Please draw the rear wall of a rack chiller's case. Seen from behind, x runs right from the centre, z up from the underside; y runs inward from the outer face.
- Fan: 250 mm, axis at (−44, 154), blades turning in the wall's plane. With its guard it weighs 2.7 kg and hangs on four M6 screws, on radius 150 at 45°.
- Water ports: 26 mm, at (186, 228) and (160, 74); flanges behind, tapped M5 20 mm to each side.
- Sockets: x 100.8 to 207, z 259 to 291.3, on a plate spot-welded behind, which has a 3.2 mm hole at (183, 250.5) to be left open.
- Fan leads: 19 mm grommet at (109, 228).
- Floor pan: rim 26 high, tapped M4 at x ±190, z 19.
- Inner bracket: tapped M4 at (108, 74), (120, 215).
- Side panels: inner faces x ±215.08; 4.5 mm holes at y 9, z 42/159/276.
- Top cover: laps outside; 4.5 mm holes at z 302.5, x −190/122/190.

Yearly need: 1,500.

The largest hole in this wall is the fan's opening. At 256 mm it leaves 3 mm round the blades, and its lowest point, z 26, is level with the top of the pan's rim.

The wall is 1.21 mm galvanised steel, punched, with the opening nibbled and a flange folded inward at each side. Each guard screw carries only 2.7 × 9.81 / 4 = 7 N, but the sheet would give M6 little more than one turn. The four holes are therefore 8.7 mm, for pressed-in nuts.

The flanges are 20 mm deep, which leaves 9 mm of sheet beyond the holes for the side panels' screws. They start at z 27 because the pan's rim stands in the same plane below. Holes for side and cover screws have collars 1.3 mm high, so M4 gets 2.5 mm of thread.

The ports pass through 27 mm holes, and one window of 109 × 35.5 mm clears all the sockets.

The part in build123d (millimetres):

```python
"""Rear panel."""

from build123d import *

X, Y, Z = Vector(1, 0, 0), Vector(0, 1, 0), Vector(0, 0, 1)
CUT, SIDES = Mode.SUBTRACT, (1, -1)
ON_FLOOR = (Align.CENTER, Align.CENTER, Align.MIN)
WIDTH = 435
HEIGHT = 310
T = 1.21
BEND = 1.5
K = BEND + T
X_SIDE, X_FRAME = WIDTH / 2 - T, WIDTH / 2 - 2 * T  # outer and inner face of the side panels
Z_TOP = HEIGHT - T
SKIRT = 14
RIM = 26
RETURN = 20
COLLAR, CLEAR_M4, CLEAR_M5 = 1.3, 4.5, 5.5  # height of the tapped M4 collars, and clearance holes
Z_COVER_SCREWS, Z_BASE_SCREWS = 302.5, 19
SOCKET_WINDOW = ((99.5, 257), (208.5, 292.5))
X_FAN = -44
Z_FAN = 154
FAN_HOLE = 256
FOOT_R = 150
INLET = (186, 228)
OUTLET = (160, 74)
BUSH = (109, 228)
PORT_D = 26
PORT_SCREWS = 40


def at(point, way=Z, across=None):
    """A place whose z axis points along way."""
    return Plane(Vector(point), x_dir=across, z_dir=way).location


def rear(xz, out=0):
    """A place on the rear panel, looking out; its x is the product's x and its y is up."""
    return at((xz[0], -out, xz[1]), -Y, X)


def side(s, y, z, x=X_SIDE):
    return at((s * x, y, z), s * X, s * Y)


def lift(height):
    return Pos(0, 0, height)


FAN = rear((X_FAN, Z_FAN))
ARMS = [FAN * Rot(Z=45 + 90 * i) for i in range(4)]
FEET = [arm * Pos(FOOT_R, 0) for arm in ARMS]
COVER_REAR = [rear((x, Z_COVER_SCREWS), T) for x in (-190, 122, 190)]
SIDE_REAR = {s: [side(s, 9, z) for z in (42, 159, 276)] for s in SIDES}
REAR_BASE = [rear((x, Z_BASE_SCREWS)) for x in (-190, 190)]
REAR_BRACKET = [rear((108, 74)), rear((120, 215))]
PORTS = [rear(INLET), rear(OUTLET)]
PORT_HOLES = [port * Pos(s * PORT_SCREWS / 2, 0) for port in PORTS for s in SIDES]


def block(a, b, mode=Mode.ADD):
    a, b = Vector(a), Vector(b)
    with Locations((a + b) / 2):
        Box(*map(abs, b - a), mode=mode)


def flange(a, b, inward, up, height, t=T):
    """A right-angle bend and its leg, along the sharp outer corner from a to b."""
    with BuildSketch(Plane(a, x_dir=inward, z_dir=inward.cross(up))) as section:
        with Locations((BEND + t, BEND + t)):
            Circle(BEND + t)
            Circle(BEND, mode=CUT)
        Rectangle(BEND + t, BEND + t, align=Align.MIN, mode=Mode.INTERSECT)
        with Locations((0, BEND + t)):
            Rectangle(t, height - BEND - t, align=Align.MIN)
    extrude(section.sketch, (Vector(b) - Vector(a)).length, dir=Vector(b) - Vector(a))


def pierce(places, d):
    with Locations(*places):
        Cylinder(d / 2, 14, mode=CUT)


def opening(corners_xz, y):
    (x0, z0), (x1, z1) = corners_xz
    block((x0, y - 4, z0), (x1, y + 4, z1), CUT)


def collars(places, depth, t=T):
    """Extruded M4 collars on the far face of a sheet, which lies depth under the screws' heads."""
    with Locations(*[place * lift(-depth - COLLAR) for place in places]):
        Cylinder((4 + t) / 2, COLLAR, align=ON_FLOOR)
    pierce(places, 4)


with BuildPart() as part:
    block((K - X_FRAME, 0, 0), (X_FRAME - K, T, Z_TOP - BEND))
    for s in SIDES:
        flange((s * X_FRAME, 0, RIM + 1), (s * X_FRAME, 0, HEIGHT - SKIRT - 4), -s * X, Y, RETURN)
    collars(COVER_REAR + SIDE_REAR[1] + SIDE_REAR[-1], 2 * T)
    pierce([FAN], FAN_HOLE)
    pierce(FEET, 8.7)
    pierce([rear((X_FAN + u, Z_FAN + v)) for u, v in ((99, 124), (119, -105))], 5)  # spare holes
    pierce(PORTS, PORT_D + 1)
    pierce(PORT_HOLES, CLEAR_M5)
    pierce([rear(BUSH)], 19)
    pierce(REAR_BASE + REAR_BRACKET + [rear((183, 250.5))], CLEAR_M4)
    opening(SOCKET_WINDOW, 0)

result = part.part
```
